We need 240 small spacers a year to fill the space behind the guide bushes of a mould plate.

Take the plate's back as datum, on the bush's axis. The recess there is 48 H6 (48.000 to 48.016 mm) and 14 mm deep. The bush's collar, 47 mm across, 6 mm thick and with a bore of 31 mm, fills its inner end. A flat clamp plate later covers the back, so nothing may stand proud.

A 30 mm leader pin comes down the axis at 0.3 m/s and may pass right through. The air ahead of it must reach a vent in the plate's back, 8 mm wide and 2 mm deep, which runs from the recess to the plate's edge.

The pin can push the bush backward with about 1 kN. The spacer must stay in when the plate is handled without its clamp plate, yet press out when a bush is changed. It runs greasy, at up to 120 °C.

The collar leaves 8 mm of recess, so the spacer is a ring 8 mm high, ground to height to lie flush. I turn and part it from S355 tube. The load is small: 1,000 N on about 700 mm² of collar is 1.4 MPa, so hardening would gain nothing.

The outside is ground to 48.03 mm, within 0.008 either way. In the H6 recess that is 0.006 to 0.038 mm tight, enough to hold it without screws and still let it press out. A 0.5 mm chamfer on the inner end leads it in.

The bore is 35 mm and clears the pin by 2.5 mm all round. A slot 8 mm wide and 2 mm deep crosses the back face to match the vent. It runs right across, so it also meets the vent with the ring turned by half a turn. The air leaves at 707 mm² x 0.3 m/s / 16 mm² = 13 m/s.

The model, in build123d:

```python
"""Bush spacer."""

from build123d import *

BREAK = 0.5
SPACER_D, SPACER_BORE, SPACER_H, SPACER_TIGHT = 48, 35, 8, 0.03
VENT_W, VENT_DEPTH = 8, 2  # a slot through spacer and back lets out the air ahead of each pin
UP = (Align.CENTER, Align.CENTER, Align.MIN)

with BuildPart() as spacer:
    Cylinder((SPACER_D + SPACER_TIGHT) / 2, SPACER_H, align=UP)
    chamfer(spacer.edges().group_by(Axis.Z)[-1], BREAK)
    Hole(SPACER_BORE / 2)
    Box(2 * SPACER_D, VENT_W, VENT_DEPTH, align=UP, mode=Mode.SUBTRACT)

result = spacer.part
```
